- Job: carries air or water from a threaded port to a push-in fitting, and holds the seal between itself and the port.
- Datum: the port's flat seat, 23 mm across, square to the axis.
- Below the datum: G3/8 thread, 12.5 mm deep, mouth 16.7 to 16.9 mm.
- At the datum: a bought O-ring, 15 × 1.3 mm, to be kept captive, squeezed 10 to 30% and supported under pressure and vacuum.
- Above: a socket for 10 ±0.05 mm tube, Ra 0.8, 14 to 22 mm deep, plus 3 mm clear for a release tool.
- Room: 40 mm above the datum, within a 25 mm circle.
- Passage: 7 mm or more.
- Loads: 25 Nm by spanner, which pulls the thread with 8.4 kN; 20 bar; 157 N outward and 100 N sideways at the socket end.
- 0 to 150 °C; water to 50 °C.
- Mass: 32 g at most.
- 50,000 a year.

The spanner load governs, so I start at the neck behind the thread. At 14.7 mm outside and 11 mm inside it has 74.7 mm², and 8.4 kN gives 112 MPa. Free-cutting brass C360 carries that and turns fast. The 11 mm counterbore also saves about 5 g; beyond it the bore is 8 mm.

The O-ring sits in a recess 1 mm deep in the collar's face. Its 15.6 mm inner wall stretches the ring and holds it out toward the port's seat; the 18.6 mm outer wall backs it against pressure. The collar, 19.9 mm across, stops on the port and so sets the squeeze. Its narrow land sees 214 MPa at 25 Nm, which needs a test.

I saw blanks from 20 mm hexagon bar, so the flats come ready made, and turn both ends. The stem is 26.5 mm long: 22 for the deepest socket, 3 for the tool, 1 for the root fillet and a little spare. Tumbling and nickel plating finish it.

The part in CadQuery (millimetres):

```python
"""Body."""

import math
import cadquery as cq

COLLAR_D = 19.9  # lands on the flat seat of a G3/8 port, ISO 1179-1, and so sets the O-ring's squeeze
COLLAR_L = 1
HEX_AF = 20
HEX_L = 6
HEX_CORNER_R = 1.5  # made as a narrow turned land with tumbled edges, within 0.06 of this radius
HEX_EDGE_R = 0.2  # tumbled
HEX_FACE_D = 19.7
HEX_CHAMFER_ANGLE = 25  # from the front face
STEM_D = 10  # tube end for a push-in connector 10, ISO 14743
STEM_L = 26.5
ROOT_R = 1
TIP_CHAMFER = 0.4
GROOVE_R = 0.5
GROOVE_DEPTH = 0.1
GROOVE_FROM_TIP = 3.7
GROOVE_FROM_HEX = 1.9
THREAD_D = 16.66  # G3/8 A, ISO 228-1
STUD_L = 8.5  # with its lead chamfer it needs 7.5 of full thread in the port
NECK_D = 14.7  # thread relief
NECK_L = 1.4
BORE_D = 8
MOUTH_CHAMFER = 0.1
COUNTERBORE_D = 11  # leaves the neck wall enough for a tightening torque of 25 Nm
COUNTERBORE_CHAMFER = 0.3
COUNTERBORE_L = 12.5
DRILL_POINT = 118
RECESS_INNER_D = 15.6
RECESS_OUTER_D = 18.6  # backs the ring against the pressure
RECESS_DEPTH = 1
HEX_FRONT_Z = COLLAR_L + HEX_L
TIP_Z = HEX_FRONT_Z + STEM_L
GROOVE_ZS = (TIP_Z - GROOVE_FROM_TIP, HEX_FRONT_Z + GROOVE_FROM_HEX)
THREAD_CHAMFER = (THREAD_D - NECK_D) / 2
LEAD_IN = (RECESS_INNER_D - NECK_D) / 2
BAR_D = HEX_AF / math.cos(math.radians(30))  # across sharp corners
POINT_SLOPE = 0.5 / math.tan(math.radians(DRILL_POINT / 2))  # length of a drill's point per mm of diameter
CONE_Z = COUNTERBORE_L - STUD_L

# Hexagon: a turned disc, chamfered toward the stem, within six flats with round corners and edges
hex_chamfer_l = (BAR_D - HEX_FACE_D) / 2 * math.tan(math.radians(HEX_CHAMFER_ANGLE))
disc = (
    cq.Workplane("XZ")
    .polyline([
        (0, COLLAR_L),
        (BAR_D / 2, COLLAR_L),
        (BAR_D / 2, HEX_FRONT_Z - hex_chamfer_l),
        (HEX_FACE_D / 2, HEX_FRONT_Z),
        (0, HEX_FRONT_Z),
    ])
    .close()
    .revolve(360, (0, 0), (0, 1))
)
hexagon = (
    cq.Workplane("XY", origin=(0, 0, COLLAR_L))
    .polygon(6, BAR_D)
    .extrude(HEX_L)
    .edges("|Z")
    .fillet(HEX_CORNER_R)
)
body = disc.intersect(hexagon).edges("<Z or %BSPLINE").fillet(HEX_EDGE_R)

# Stem with its root fillet, lead-in and two grooves
stem = cq.Workplane("XY", origin=(0, 0, HEX_FRONT_Z)).circle(STEM_D / 2).extrude(STEM_L)
root = cq.selectors.BoxSelector(
    (-STEM_D / 2 - 1, -STEM_D / 2 - 1, HEX_FRONT_Z - 0.1),
    (STEM_D / 2 + 1, STEM_D / 2 + 1, HEX_FRONT_Z + 0.1),
    boundingbox=True,
)
body = body.union(stem).edges(root).fillet(ROOT_R)
body = body.faces(">Z").edges().chamfer(TIP_CHAMFER)
for z in GROOVE_ZS:
    groove = (
        cq.Workplane("XZ")
        .moveTo(STEM_D / 2 - GROOVE_DEPTH + GROOVE_R, z)
        .circle(GROOVE_R)
        .revolve(360, (0, 0), (0, 1))
    )
    body = body.cut(groove)

# Collar with the O-ring's recess
collar = cq.Workplane("XY").circle(COLLAR_D / 2).extrude(COLLAR_L + HEX_EDGE_R)
recess = cq.Workplane("XY").circle(RECESS_OUTER_D / 2).circle(RECESS_INNER_D / 2).extrude(RECESS_DEPTH)
body = body.union(collar).cut(recess)

# Neck with a cone that leads the O-ring into its recess, and the thread with a chamfer at each end
stud = (
    cq.Workplane("XZ")
    .polyline([
        (0, 0),
        (0, -STUD_L),
        (NECK_D / 2, -STUD_L),
        (THREAD_D / 2, -STUD_L + THREAD_CHAMFER),
        (THREAD_D / 2, -NECK_L - THREAD_CHAMFER),
        (NECK_D / 2, -NECK_L),
        (NECK_D / 2, -LEAD_IN),
        (RECESS_INNER_D / 2, 0),
    ])
    .close()
    .revolve(360, (0, 0), (0, 1))
)
body = body.union(stud)

# Through bore, drilled wider from the threaded end
bore = (
    cq.Workplane("XZ")
    .polyline([
        (0, -STUD_L),
        (COUNTERBORE_D / 2 + COUNTERBORE_CHAMFER, -STUD_L),
        (COUNTERBORE_D / 2, -STUD_L + COUNTERBORE_CHAMFER),
        (COUNTERBORE_D / 2, CONE_Z),
        (BORE_D / 2, CONE_Z + (COUNTERBORE_D - BORE_D) * POINT_SLOPE),
        (BORE_D / 2, TIP_Z - MOUTH_CHAMFER),
        (BORE_D / 2 + MOUTH_CHAMFER, TIP_Z),
        (0, TIP_Z),
    ])
    .close()
    .revolve(360, (0, 0), (0, 1))
)
result = body.cut(bore)
```
